This bracket carries a covered wire spool on a robot's turntable; 300 a year.

Datum: where the spool's axis meets the plane of the vertical seat on the turntable's left side. The seat, about 45 mm square, is centred 133 forward and 154 down, with four M8 threads 24 apart lengthwise and 22 in height.

On the axis bolts an axle with a 68 mm flange and three M6 threads on an 18 mm circle, one straight below. The flange must sit flat 8 mm out from the seat. A cover of 167 mm radius surrounds the spool, held by four M4 screws: 99 forward and 57 down, 57 forward and 99 down, and the same two behind and above.

An upright wire coupling (M16, 15 mm of thread, 5 mm nut) goes above the cover, 100 behind the axis and 74.5 out.

The 16 kg spool, centred 74.5 out, is thrown with up to 360 N along the axis and 430 N fore and aft. Hands pass here at spool changes.

The seat is low and forward, the coupling high and behind, and the axle between them. One diagonal plate with its top bent outward joins all three. I laser-cut it from 8 mm S235, which puts the axle's flange at the right distance without a spacer.

The weakest place is beside the seat, 172 mm from the axis, where the band is 106 mm wide. The throws and the weight bend it there with about 360 × 0.172 + (430 + 157) × 0.71 × 0.07 = 91 N m. Over 106 × 8² / 6 = 1,130 mm³ that is 80 MPa on average, a third of yield; the peak near the four screws is to be tested.

The shelf's underside is 167 mm above the axis, and its nearest edge clears the round cover by 7 mm. It is bent to 10 mm inside. Its 8 mm and the 5 mm nut fit the coupling's thread.

The axle's screws are countersunk from behind, and the cover's M4 threads are cut in the plate. Edges are linished by 0.3 mm for the hands, then powder coated.

CAD program (CadQuery, mm):

```python
"""Spool carrier. Rises past the axle to a shelf that holds the wire conduit's coupling.

The origin is the brief's datum, with x forward, y down and z out from the seat.
"""

import cadquery as cq

EDGE_BREAK = 0.3
CLEAR = {6: 6.6, 8: 9}
FLUSH_HEAD = 2.24  # ISO 10642: the head, in diameters

# SPOOL_SEAT, SPOOL_X and SPOOL_Z are placed in the robot's frame: x forward, z up
SPOOL_SEAT = (-80, 214)
SPOOL_X = -213
SPOOL_Z = 368
SPOOL_W = 103
CARRIER_T, CARRIER_R = 8, 10  # the plate, and the inside of its bend
CARRIER_HEAD, CARRIER_TOP, CARRIER_REACH = (-151, -49), 175, 132  # back and front edge, and top, from the spool's axis; reach, from the seat
CARRIER_SIDE = ((CARRIER_HEAD[1], -113), (161, 92), (161, 180), (99, 180), (CARRIER_HEAD[0], -69))
CARRIER_FOOT = (SPOOL_SEAT[0] - SPOOL_X, SPOOL_Z - SPOOL_SEAT[1])
AXLE_FLANGE = (68, 8)
REEL_FLANGE = (110, 5)
BRAKE_T = 2
REEL_Z = CARRIER_T + AXLE_FLANGE[1] + BRAKE_T
WIRE_OUTLET = (sum(CARRIER_HEAD) / 2, -CARRIER_TOP, REEL_Z + REEL_FLANGE[1] + SPOOL_W / 2)

CARRIER_BEND, COUPLING_HOLE = CARRIER_T + CARRIER_R - CARRIER_TOP, 16.5
CARRIER_WEB = ((CARRIER_HEAD[0], CARRIER_BEND), (CARRIER_HEAD[1], CARRIER_BEND), *CARRIER_SIDE)

t, r, (back, front), under = CARRIER_T, CARRIER_R, CARRIER_HEAD, CARRIER_T - CARRIER_TOP

web = (
    cq.Workplane("XY")
    .polyline(CARRIER_WEB)
    .close()
    .extrude(t)
    .edges("|Z")
    .edges(cq.selectors.BoxSelector((-152, -70, -1), (162, 181, t + 1)))
    .fillet(8)
    .edges(cq.selectors.NearestToPointSelector((front, -113, t / 2)))
    .fillet(2)
)

# the bend and the shelf
shelf = (
    cq.Workplane("YZ", origin=(back, 0, 0))
    .moveTo(CARRIER_BEND, 0)
    .threePointArc(
        (CARRIER_BEND - (t + r) * 0.5**0.5, (t + r) * (1 - 0.5**0.5)),
        (-CARRIER_TOP, t + r),
    )
    .lineTo(-CARRIER_TOP, CARRIER_REACH)
    .lineTo(under, CARRIER_REACH)
    .lineTo(under, t + r)
    .threePointArc(
        (CARRIER_BEND - r * 0.5**0.5, t + r * (1 - 0.5**0.5)),
        (CARRIER_BEND, t),
    )
    .close()
    .extrude(front - back)
    .edges("|Y and >Z")
    .fillet(30)
)

# linished: a hand passes here at each change of spool
# the edges across the thickness and the lines of the bend stay as they are
carrier = (
    web.union(shelf)
    .edges()
    .filter(lambda e: abs(e.Length() - t) > 1e-3 and abs(e.Length() - (front - back)) > 1e-3)
    .chamfer(EDGE_BREAK)
)

carrier_holes = (
    cq.Workplane("XY")
    .center(*CARRIER_FOOT)
    .rarray(24, 22, 2, 2)
    .circle(CLEAR[8] / 2)
    .extrude(t)
)
coupling_hole = (
    cq.Workplane("XZ", origin=(WIRE_OUTLET[0], under, WIRE_OUTLET[2]))
    .circle(COUPLING_HOLE / 2)
    .extrude(t)
)
# M4, tapped through
shell_holes = (
    cq.Workplane("XY")
    .transformed(rotate=(0, 0, 45))
    .rarray(220, 60, 2, 2)
    .circle(4 / 2)
    .extrude(t)
)
carrier = carrier.cut(carrier_holes).cut(coupling_hole).cut(shell_holes)

# Axle holes, countersunk from the seat
carrier = (
    carrier.faces("<Z")
    .workplane(origin=(0, 0, 0))
    .polarArray(18 / 2, -90, 360, 3)
    .cskHole(CLEAR[6], 6 * FLUSH_HEAD, 90)
)

result = carrier
```
